- Brakes a motor shaft: it turns with a hub and is squeezed between two flat steel plates.
- Hub: 16 ± 0.05 mm square with 3.5 mm corner radii. The disc must slide along it freely, with no more than about 2.5° of free play.
- Plates: 21 mm bore, 50 mm outside.
- Three fixed spacers stand round the disc and leave a 40.3 mm circle free.
- Clamping force 42 N; at least 0.4 N m must be held, dry.
- The hub is pushed in blind during assembly.
- Up to 100 °C.
- 20,000 a year are needed.

Friction and heat point to a phenolic compound, hot pressed to shape. Its rim is faced afterwards to an exact 2.2 mm thickness.

The disc is 39.6 mm across, 0.35 mm clear of the spacers. Only a raised rim from 33 mm outward rubs; the middle lies 0.2 mm lower on each side. This puts the mean radius at 18.15 mm. With an assumed friction of 0.35 the disc holds 2 × 0.35 × 42 × 0.01815 = 0.53 N m, at a pressure of 42/376 = 0.11 MPa.

The square decides the free play, and pressing alone would not hold it closely enough. It is moulded small and broached to 16.1 H9. On any hub within its limits the play is 0.05 to 0.19 mm. The flats end 4.5 mm from their middle, so the worst free play is 0.193/4.5 rad = 2.5°.

Chamfers of 0.3 mm at both mouths of the square guide the hub in.

The part in build123d (millimetres):

```python
"""Friction disc."""

from math import hypot
from build123d import *

LEAD_IN = 0.3
DISC_T = 2.2
DISC_D, LINING_BORE, LINING_H = 39.6, 33, 0.2  # only the raised rim rubs
SQUARE, SQUARE_R, SQUARE_PLAY = 16, 3.5, 0.1  # the disc's square is broached H9, so that it floats on the sintered hub


def half_section(points):
    """A section for revolving about z, from (radius, height) pairs."""
    with BuildSketch(Plane.XZ) as section:
        Polygon(*points, align=None)
    return section.sketch


stock = 0
square_stock = 0

rim, lining, low, high = DISC_D / 2, LINING_BORE / 2, LINING_H, DISC_T - LINING_H
square = SQUARE + SQUARE_PLAY - 2 * square_stock
with BuildPart() as disc:
    revolve(half_section([(0, low), (lining - low, low), (lining + stock, -stock), (rim, -stock), (rim, DISC_T + stock),
                          (lining + stock, DISC_T + stock), (lining - low, high), (0, high)]), Axis.Z)
    with BuildSketch():
        RectangleRounded(square, square, SQUARE_R - square_stock, rotation=45)
    extrude(amount=DISC_T, mode=Mode.SUBTRACT)
    mouths = [e for e in disc.edges() if e.length < SQUARE and hypot(e.center().X, e.center().Y) < SQUARE and e.bounding_box().size.Z < 0.01]
    chamfer(mouths, LEAD_IN + square_stock)

result = disc.part
```
